A camera hangs between the legs of an upturned U, made of two plates 25 mm apart. The rear plate is metal and carries the weight; this is the front one, which closes the frame against twisting. Heights are from the tilt axis, widths from the middle. Spacers with M3 threads stand at 174 mm high (0 and ±17), 172 (±59), 136 (±61), 102 (±66) and 68 (±61). A solid block in each leg has M3 threads at ±60, at heights of -10, 10 and 34 mm.

The tilting camera and its motor need everything within 54 mm of the middle, up to a height of 120 mm. The whole frame swings on a roll motor above, so each gram costs torque. We make 40 a year, for use outdoors.

Since the metal plate carries the camera, this one only has to tie spacers and blocks together. Phenolic laminate has about half the density of aluminium, so at 2 mm thick the plate weighs some 27 g instead of 53 g, and that difference hangs far below the roll motor.

The outline is a U, 146 mm wide and 205 mm high. Its legs run from 54 mm off the middle, the edge of the camera's space, to 73 mm, which is 7 mm beyond the outermost spacers. The crossbar is 20 mm high and begins 165 mm above the tilt axis, clear of the camera's swing.

It is drilled and routed from sheet in one set-up, with seventeen 3.4 mm holes. The inner corners have 3 mm radii, which suit the cutter and keep cracks from starting there.

The model, in build123d:

```python
"""Yoke front plate."""

from build123d import *

THIN = 2  # laminate
M3_CLEAR = 3.4
TILT_Z = 126
YOKE_OUT = 73
YOKE_IN = 54
YOKE_TOP = 311
YOKE_BAR = 20
YOKE_FOOT = 106
YOKE_SPACERS = [(x, 300) for x in (-17, 0, 17)] + [(side * x, z) for side in (-1, 1) for x, z in ((59, 298), (61, 262), (66, 228), (61, 194))]
YOKE_BLOCK_T = 12
YOKE_BLOCK_SCREWS = (-10, 10, 34)
YOKE_BLOCK_X = YOKE_IN + YOKE_BLOCK_T / 2
Z = Vector(0, 0, 1)


def holes(points, d):
    """Round holes in the sketch that is being drawn."""
    with Locations(*points):
        Circle(d / 2, mode=Mode.SUBTRACT)


def both_sides(points):
    """A closed outline from the points of its right half."""
    return points + [(-x, y) for x, y in reversed(points) if x]


YOKE_HOLES = YOKE_SPACERS + [(side * YOKE_BLOCK_X, TILT_Z + z) for side in (-1, 1) for z in YOKE_BLOCK_SCREWS]


def yoke_outline():
    """An upturned U; x is across and y is the height above the floor."""
    with BuildSketch() as outline:
        Polygon(*both_sides([(0, YOKE_TOP - YOKE_BAR), (YOKE_IN, YOKE_TOP - YOKE_BAR), (YOKE_IN, YOKE_FOOT), (YOKE_OUT, YOKE_FOOT), (YOKE_OUT, YOKE_TOP)]), align=None)
        fillet(outline.vertices().group_by(Axis.Y)[-1], 10)
        fillet(outline.vertices().group_by(Axis.Y)[0], 5)
        fillet(outline.vertices().filter_by(lambda corner: abs(abs(corner.X) - YOKE_IN) < 0.1 and corner.Y > TILT_Z), 3)
        holes(YOKE_HOLES, M3_CLEAR)
    return outline.sketch


outline = yoke_outline()
with BuildPart() as plate:
    extrude(outline, amount=THIN, dir=Z)

result = plate.part
```
